- Drives the slow timer of a toy robot from a shaft in its gearbox.
- Datum: x 0 on the shaft, level with the timer wheel's axis.
- Shaft: a 2 mm steel pin that turns at 380 rpm, clockwise seen from its -x end, and carries this part with it.
- Timer wheel: acetal, module 0.8, 21 straight teeth, 2.4 wide, its axis square to the shaft and 11.5 mm away. One turn of the shaft moves it one tooth. The tooth load reaches 15.5 N.
- The thrust must go toward -x, where a fixed boss stands at x -5.65.
- At x 13.2 the next gear on the shaft stops against this part. It has two dogs, 1.2 wide and 1.1 long, out to radius 2.15.
- Another gear passes 5.5 mm from the shaft's axis.
- One per robot, 60,000 robots a year; greased.

With 11.5 mm between axes and 8.4 mm of wheel, 3.1 mm is left for the worm's pitch radius. A single start then leads at 7.4 degrees. The wheel's teeth are straight, so the thread is only 0.42 of the pitch thick and clears them in spite of that lean. It is left-handed to send the thrust to the fixed boss, and 10 mm long.

A 4.2 mm sleeve continues to x 13.2 as the next gear's stop. A slot 1.3 mm wide takes that gear's dogs, so torque does not rely on a plastic press fit on a smooth 2 mm pin. Only 7 mm of the bore grips, as a hexagon; the rest is drafted clearance.

PA6 suits the sliding contact with acetal. A thread cannot be drawn straight out along its axis, so the mould parts through the axis, with a pin from each end for the bore. The thread's lean alone would leave both flanks of each turn undercut by up to 0.1 mm beside the parting line, one on either side of it, so both are cut back there to run straight with the draw. Twice a turn the wheel then lags by up to 0.1 mm of the 2.5 mm that a turn moves it, which a slow timer can bear. An 8 mm collar takes the gate away from the thread and gives something to hold.

CAD program (build123d, mm):

```python
"""Worm, built along z, which is the brief's x. One left-hand start, so that its thrust bears on the fixed boss at its -z end. Its sleeve is the stop of the next gear."""

from math import pi, radians, tan
from build123d import *

ADD, CUT, KEEP = Mode.ADD, Mode.SUBTRACT, Mode.INTERSECT
DRAFT = 0.6
TIGHT, SNUG = 0.09, 0.065  # press fits, on the diameter; the second in thin bosses
PEG_D = 2.6
MOTOR_Z = 39.5
TIMER_WORM, TIMER_WHEEL = (0.8, 1), (0.8, 21)
PRESSURE = radians(20)


def pitch_r(gear):
    return gear[0] * gear[1] / 2


SHAFT_A = (-4.5, MOTOR_Z)
ROD_D = 2
CASE_X = 21.6
STAGE_BOSS = 0.3
STAGE_STEP = 2.4
LAST_W = 3
STAGE_X = [CASE_X - 0.1 - k * STAGE_STEP for k in range(3)]
THIRD_L = STAGE_STEP + STAGE_BOSS + LAST_W + 0.2
TIMER = (0, -16)
WORM_R, WORM_L, WORM_END, WORM_GRIP = SHAFT_A[0] - TIMER[1] - pitch_r(TIMER_WHEEL), 10, -5.6, 7
DOG_W, DOG_L = 1.2, 1.1


def at_x(x):
    return Plane.YZ.offset(x)


def at_y(y):
    return Plane.XZ.offset(-y)


def at_z(z):
    return Plane.XY.offset(z)


def drafted(face, way, draft):
    prism = Solid.extrude(face, way)
    if not draft:
        return prism
    along = way.normalized()
    walls = [f for f in prism.faces() if abs(f.normal_at().dot(along)) < 0.5]
    return prism.draft(walls, Plane(face.center(), z_dir=along), draft)


def pad(outline, to, draft=DRAFT, mode=ADD):
    """Extrudes a sketch from its plane to the coordinate `to`, narrowing by the mould's draft."""
    root = outline.workplanes[0]
    axis = Vector(*map(abs, root.z_dir))
    add([drafted(face, axis * (to - root.origin.dot(axis)), draft) for face in outline.sketch.faces()], mode=mode)


def block(x, y, z, pull="z", r=0, draft=DRAFT, mode=ADD):
    """A rib, lug or pocket between two x, y and z. Along the pull, the first is its root and the second its tip."""
    plane, u, v, (root, tip) = {"x": (at_x, y, z, x), "y": (at_y, x, z, y), "z": (at_z, x, y, z)}[pull]
    with BuildSketch(plane(root)) as outline:
        with Locations((sum(u) / 2, sum(v) / 2)):
            Rectangle(abs(u[1] - u[0]), abs(v[1] - v[0]))
        if r:
            fillet(outline.vertices(), r)
    pad(outline, tip, draft, mode)


def peg(root, axis, to, d, draft=DRAFT, lead=0, mode=ADD):
    """A round boss, peg or pocket of diameter d at its root, to the coordinate `to` along an axis; lead chamfers its tip."""
    length = to - root["xyz".index(axis)]
    way = Vector(*(length * (axis == name) for name in "xyz"))
    tip = d / 2 - abs(length) * tan(radians(draft))
    pin = Solid.make_cone(d / 2, tip, abs(length), Plane(root, z_dir=way)) if draft else Solid.make_cylinder(tip, abs(length), Plane(root, z_dir=way))
    add(pin.chamfer(lead, None, pin.edges().sort_by(Axis(root, way))[-1:]) if lead else pin, mode=mode)


def funnel(mouth, axis, way, d, size=0.3):
    """The lead-in of a hole that runs from its mouth up (way = 1) or down the axis."""
    peg(mouth, axis, mouth["xyz".index(axis)] + way * (size + 0.1), d + 2 * size, draft=45, mode=CUT)


def about(middle, half):
    return middle - half, middle + half


def socket_outline(mouth, axis, d, crush=TIGHT):
    with BuildSketch({"x": at_x, "y": at_y, "z": at_z}[axis](mouth["xyz".index(axis)])) as hexagon:
        with Locations(tuple(value for value, name in zip(mouth, "xyz") if name != axis)):
            RegularPolygon((d - crush) / 2, 6, major_radius=False)
    return hexagon


def socket(mouth, axis, to, d=PEG_D, crush=TIGHT):
    """A hexagon hole for a press fit. Its flats crush on a round peg, so the boss does not crack."""
    pad(socket_outline(mouth, axis, d, crush), to, 0, CUT)


m, end = TIMER_WORM[0], STAGE_X[1] - THIRD_L
pitch, root, turns = pi * m, WORM_R - 1.25 * m, 3
with BuildLine() as path:
    Helix(pitch, 2 * turns * pitch, WORM_R, (0, 0, -turns * pitch), lefthand=True)
with BuildPart() as worm:
    with BuildSketch(Plane.XZ) as thread:
        flank = [(r, 0.21 * pitch - (r - WORM_R) * tan(PRESSURE)) for r in (root - 0.1, WORM_R + m)]
        with Locations((0, -turns * pitch)):
            Polygon(*[(r, -half) for r, half in flank], *flank[::-1], align=None)
    sweep(thread.sketch, path.line, is_frenet=True)
    block(about(0, 5), about(0, 5), about(0, WORM_L / 2), draft=0, mode=KEEP)
    with BuildSketch(at_y(-5)) as gaps:  # the thread's gaps at the mould's parting plane, y = 0; cut through along y, they free the flanks
        side = [(r, 0.29 * pitch + (r - WORM_R) * tan(PRESSURE)) for r in (root - 0.05, WORM_R + m + 0.1)]
        for k in range(-4, 5):  # by turns on -x and +x
            with Locations(Location((0, k * pitch / 2), 0 if k % 2 else 180)):
                Polygon((root - 0.5, 0), *[(r, -half) for r, half in side], *side[::-1], align=None)
    pad(gaps, 5, 0, CUT)
    peg((0, 0, WORM_END), "z", end, 2 * root, draft=0)
    peg((0, 0, end - 4), "z", end - 2.8, 2 * (WORM_R + m) + 0.2, draft=0)  # collar for the gate, and to grip it by
    socket((0, 0, WORM_END), "z", WORM_END + WORM_GRIP, ROD_D, SNUG)
    peg((0, 0, end), "z", WORM_END + WORM_GRIP, ROD_D + 0.45, mode=CUT)
    block(about(0, 3), about(0, (DOG_W + 0.1) / 2), (end, end - DOG_L - 0.2), draft=0, mode=CUT)
    funnel((0, 0, WORM_END), "z", 1, ROD_D)

result = worm.part
```
